- The running surface of a driven wheel on a 15 t coil cart.
- Neighbour: a cast steel core with a rim 290 in diameter and 180 wide, its edges chamfered 1 mm. Datum: the core's axis and middle plane.
- The axle stands 175 above the floor, so the finished wheel is 350 in diameter.
- Wheel load up to 53 kN; torque up to 3000 Nm, both ways.
- Speed 13 m/min. The cart often turns on the spot, which twists the tread against the floor.
- Dry or damp concrete, dust, metal chips.
- 80 a year, plus renewals on used cores.

The load is about 310 N for each millimetre of width, so I use a hard cast polyurethane, 95 Shore A, 30 thick. It is poured round the blasted and primed core and cured there, which bonds it without any fastener. A simple mould does for 80 a year.

The bond has to pass 3000/0.145 = 20.7 kN. If only a tenth of the rim carried it, the shear would be 20,700/(91 × 180) = 1.3 MPa.

The face is crowned by 1.5, so the middle carries first and the edges drag less when the cart turns on the spot. The flanks slope in by 8° and the shoulders are rounded to 4, so that the edge isn't a sharp lip that chips can tear. At the rim the tread runs over the core's chamfers, which takes the edge of the bond 1 mm in from the loaded rim. That edge still lies open, flush with the core's side faces, so it should be looked over for lifting at each service.

CAD program (build123d, mm):

```python
"""Drive tread."""

from math import radians, tan
from build123d import *

WHEEL_D, WHEEL_W, WHEEL_TREAD, CROWN = 350, 180, 30, 1.5
LEAD_IN = 1
diameter = WHEEL_D
thickness = WHEEL_TREAD
width = WHEEL_W
crown = CROWN

r, z = diameter / 2, width / 2
rim, edge = r - thickness, z - thickness * tan(radians(8))
with BuildPart() as band:
    with BuildSketch(Plane.XZ) as section:
        with BuildLine():
            Polyline((r - crown, -edge), (rim - LEAD_IN, -z), (rim, LEAD_IN - z), (rim, z - LEAD_IN), (rim - LEAD_IN, z), (r - crown, edge))
            ThreePointArc((r - crown, edge), (r, 0), (r - crown, -edge))
        make_face()
        fillet(section.vertices().group_by(Axis.X)[-1], 4)
    revolve(axis=Axis.Z)

result = band.part
```
